- Ties two uprights together at the top of a robot, and carries its tray and its screen's tilt unit.
- Datum: centre plane x = 0, y forward, floor z = 0.
- Uprights end at z = 771, with M5 threads at x = ±85, y = 6 and 34.
- Tray stands at z = 774. M4 screws from above at (±105, -92) and (±105, 50).
- Tilt unit stands at z = 774. M4 screws from below at (±23, 7) and (±23, 36). Its 25 mm motor hangs down at (0, 4). Two 7.5 mm springs pass at x = ±22.5, moving between y = -18 and -6.
- Leads rise at (±39, 4).
- A phone-charging coil, 50 mm across, lies above (0, -72); keep metal off its back.
- Rear cover: bosses end at y = -118, x = ±50, z = 733. They take 2.9 mm tapping screws from the front.
- Load: 30 N, at worst at y = -110.
- Room: x ±140, y -148 to 80.
- 2,000 a year.

Everything above the uprights meets here, so a flat plate with windows is the simplest answer. The gap between z = 771 and 774 sets 3 mm sheet. I choose 5052-H32, laser-cut, with one bend.

The tray's load overhangs the uprights to the rear. At y = -5, where the spring window and the lead holes leave about 160 mm of width, 30 N gives 30 × 105 = 3,150 N mm. The stress is 3,150/(160 × 3²/6) = 13 MPa.

One stepped window passes both motor and springs: 57 mm wide at the springs and 35 mm at the motor. An 80 x 62 mm window keeps metal from the coil's back and lets its lead down. Two rounded holes pass the neck's leads.

Press nuts take the tray's screws, because nobody can reach below once the covers are on. The rear edge narrows to 124 mm and turns down to z = 726, where it meets the cover's bosses.

The model, in OpenSCAD:

```openscad
// Tray bracket.

$fn = 96;
eps = 0.01;

SIDES = [-1, 1];
COLUMN_Y = 20;
NECK_Y = 30;
CLEAR_3 = 3.4;
CLEAR_4 = 4.5;
CLEAR_5 = 5.5;
CLINCH_HOLE_4 = 5.4;

// Each point and its mirror image across the robot.
function both(points) = [for (p = points, s = SIDES) [s * p[0], p[1]]];

function corners(dx, dy, x = 0, y = 0) = [for (i = SIDES, j = SIDES) [x + i * dx, y + j * dy]];

UPRIGHT_TOP = 771;
UPRIGHT_PORT = [85, 14];
UPRIGHT_SCREWS = corners(UPRIGHT_PORT[0], UPRIGHT_PORT[1], 0, COLUMN_Y);
UPPER_BOSSES = both([[50, 733]]);  // (x, z) on the flange
TRAY_BRACKET_TOP = 774;
TRAY_BRACKET_HALF = 116;
TRAY_BRACKET_FRONT = 62;
TRAY_BRACKET_REAR = -118;
TRAY_BRACKET_BOTTOM = 726;
TRAY_SCREWS = both([[105, -92], [105, 50]]);
COIL_Y = -72;
NECK_LEAD_HOLES = both([[39, 4]]);
MODULE = 1;
WHEEL_TEETH = 40;
WORM_PITCH_D = 12;
WORM_Y = -(MODULE * WHEEL_TEETH + WORM_PITCH_D) / 2;
SUPPORT_SCREWS = both([[23, -23], [23, 6]]);
MOTOR_WAY = [17.7, 14];            // half sizes round the motor
SPRING_WAY = [28.5, -49.5, -34.5]; // half width, rear and front round the springs

t = TRAY_BRACKET_TOP - UPRIGHT_TOP;

module round_outer(r) {
    offset(r = r) offset(delta = -r) children();
}

module round_inner(r) {
    offset(r = -r) offset(delta = r) children();
}

module rect(u0, u1, v0, v1) {
    translate([u0, v0]) square([u1 - u0, v1 - v0]);
}

module about(u, v, half_u, half_v, r) {
    round_outer(r) rect(u - half_u, u + half_u, v - half_v, v + half_v);
}

module circles(points, d) {
    for (p = points) translate(p) circle(d = d);
}

// The bent sheet from the side, (y, z): inner radius t, outer radius 2 t.
module folded() {
    intersection() {
        round_inner(t) {
            rect(TRAY_BRACKET_REAR, TRAY_BRACKET_FRONT + 10, UPRIGHT_TOP, TRAY_BRACKET_TOP);
            rect(TRAY_BRACKET_REAR, TRAY_BRACKET_REAR + t, TRAY_BRACKET_BOTTOM, TRAY_BRACKET_TOP);
        }
        round_outer(2 * t)
            rect(TRAY_BRACKET_REAR, TRAY_BRACKET_FRONT + 50, TRAY_BRACKET_BOTTOM - 50, TRAY_BRACKET_TOP);
    }
}

// The bracket from above, narrower at the flange.
module outline() {
    round_inner(4) {
        round_outer(12)
            rect(-TRAY_BRACKET_HALF, TRAY_BRACKET_HALF, -104, TRAY_BRACKET_FRONT);
        rect(-62, 62, -130, -80);
    }
}

// The way for the motor and the springs.
module neck() {
    half = MOTOR_WAY[0];
    reach = MOTOR_WAY[1];
    wide = SPRING_WAY[0];
    rear = SPRING_WAY[1];
    step = SPRING_WAY[2];
    translate([0, NECK_Y])
        round_outer(3) round_inner(3) {
            rect(-wide, wide, rear, step);
            rect(-half, half, rear, WORM_Y + reach);
        }
}

difference() {
    intersection() {
        rotate([90, 0, 90])
            linear_extrude(2 * TRAY_BRACKET_HALF + 2, center = true) folded();
        translate([0, 0, 700]) linear_extrude(100) outline();
    }

    // windows and screw holes in the tray
    translate([0, 0, UPRIGHT_TOP - eps]) linear_extrude(t + 2 * eps) {
        about(0, COIL_Y + 2, 40, 31, 14);
        neck();
        for (p = NECK_LEAD_HOLES) about(p[0] + 1, p[1], 6, 10, 5);
        circles(UPRIGHT_SCREWS, CLEAR_5 + 0.3);
        circles(TRAY_SCREWS, CLINCH_HOLE_4);
        translate([0, NECK_Y]) circles(SUPPORT_SCREWS, CLEAR_4);
    }

    // screw holes in the flange
    for (p = UPPER_BOSSES)
        translate([p[0], TRAY_BRACKET_REAR - eps, p[1]])
            rotate([-90, 0, 0]) cylinder(h = t + 2 * eps, d = CLEAR_3 + 0.4);
}
```
